Cool the mains-side power devices of a 300 W supply. They lose 15.5 W together at low mains. Air enters at 45 °C and about 3 l/s passes through the whole case, along this piece; keep it near 85 °C.

Datum: middle of the device face, at the board's top; x along the air, y toward the devices, z up, in mm. Insulated packages lie against the face, each with an M3 screw at z 17. They sit at x −25.5 (bridge, 22 wide, top at z 21), −9, 2, 13, 26 and 37 (10.2 wide, tops at z 20.3). Their solder pads start close to the face.

Free room: x ±48, y −14.4, z 30.1. The piece is electrically live; the nearest earthed metal stands at y −16.9 and, lined with insulating film 0.25 thick, at z 32.6, and 2.5 must stay clear. The board can take M3 screws from below. We need 20,000 a year.

All devices share one flat face and the air runs along it, so an extruded comb fits. Its section is constant along the flow, and only sawing, drilling and tapping remain. The alloy is 6063-T6.

The length is 85, enough for the row of devices. The 4.5 web gives M3 screws nine turns of thread. Seven fins, 1 thick at 3.6 pitch, reach 9.5 behind it. The top three also run 5.5 forward over the devices, using the space above them; the lowest clears the bridge by 0.9.

The outline is about 250 long, so the surface is 0.25 × 0.085 = 0.021 m². The board and the devices cover 0.002 of it, which leaves 0.019 to the air. 3 l/s take up 3.3 W/K, so if all the air shares the heat, it warms by 4.7 along the piece and is on average 37.7 cooler than 85 °C. Holding that needs at least 15.5 / (0.019 × 37.7) = 22 W/m²K, to be tested: much of the air passes beside the fins, and what runs between them warms more.

The comb is 14 deep and 30.1 high, which leaves 2.9 to the earthed metal behind it and 2.5 to that above. The gap above has nothing to spare for tolerances, but there the film insulates too. A foot 4.9 thick takes two screws from below. Its front edge is set back by 1 over a height of 2, away from the solder pads.

The model, in CadQuery:

```python
"""Primary heat sink."""

import cadquery as cq

M3 = 3
SINK_WEB, SINK_W, SINK_FOOT, SINK_FIN, SINK_PITCH, SINK_FINS = 4.5, 14, 4.9, 1, 3.6, 7
SINK_EAVES, SINK_EAVES_W, SINK_REBATE = 3, 5.5, (1, 2)  # the top fins run on over the devices; the foot stands back from their pads
SINK_SCREW_H, SINK_FOOT_Y, SINK_FOOT_END = 17, -7.5, 6
SINKS = {"Primary heat sink": ((83.5, -23.5), 0, 85, {"D1": -25.5, "Q1": -9, "D2": 2, "Q2": 13, "Q3": 26, "SW1": 37}),
         "Secondary heat sink": ((171, 14), 180, 24, {"Q4": 6, "Q5": -6})}
name = "Primary heat sink"

_, _, length, devices = SINKS[name]
top = SINK_FOOT + SINK_FINS * SINK_PITCH
end = cq.Workplane("YZ", origin=(-length / 2, 0, 0))

rebate = end.moveTo(-SINK_REBATE[0], 0).rect(*SINK_REBATE, centered=False).extrude(length)
gaps = (
    end.pushPoints([(-SINK_WEB - SINK_W, SINK_FOOT + k * SINK_PITCH) for k in range(SINK_FINS)])
    .rect(SINK_W, SINK_PITCH - SINK_FIN, centered=False)
    .extrude(length)
)
eaves = (
    end.pushPoints([(0, top - k * SINK_PITCH - SINK_FIN) for k in range(SINK_EAVES)])
    .rect(SINK_EAVES_W, SINK_FIN, centered=False)
    .extrude(length)
)
sink = (
    end.moveTo(-SINK_W, 0)
    .rect(SINK_W, top, centered=False)
    .extrude(length)
    .cut(rebate)
    .cut(gaps)
    .union(eaves)
    .edges("|X")
    .fillet(0.4)
)

device_holes = (
    cq.Workplane("XZ")
    .pushPoints([(x, SINK_SCREW_H) for x in devices.values()])
    .circle(M3 / 2)
    .extrude(SINK_WEB + 1)
)
foot_x = length / 2 - SINK_FOOT_END
foot_holes = (
    cq.Workplane("XY")
    .pushPoints([(-foot_x, SINK_FOOT_Y), (foot_x, SINK_FOOT_Y)])
    .circle(M3 / 2)
    .extrude(SINK_FOOT)
)

result = sink.cut(device_holes).cut(foot_holes)
```
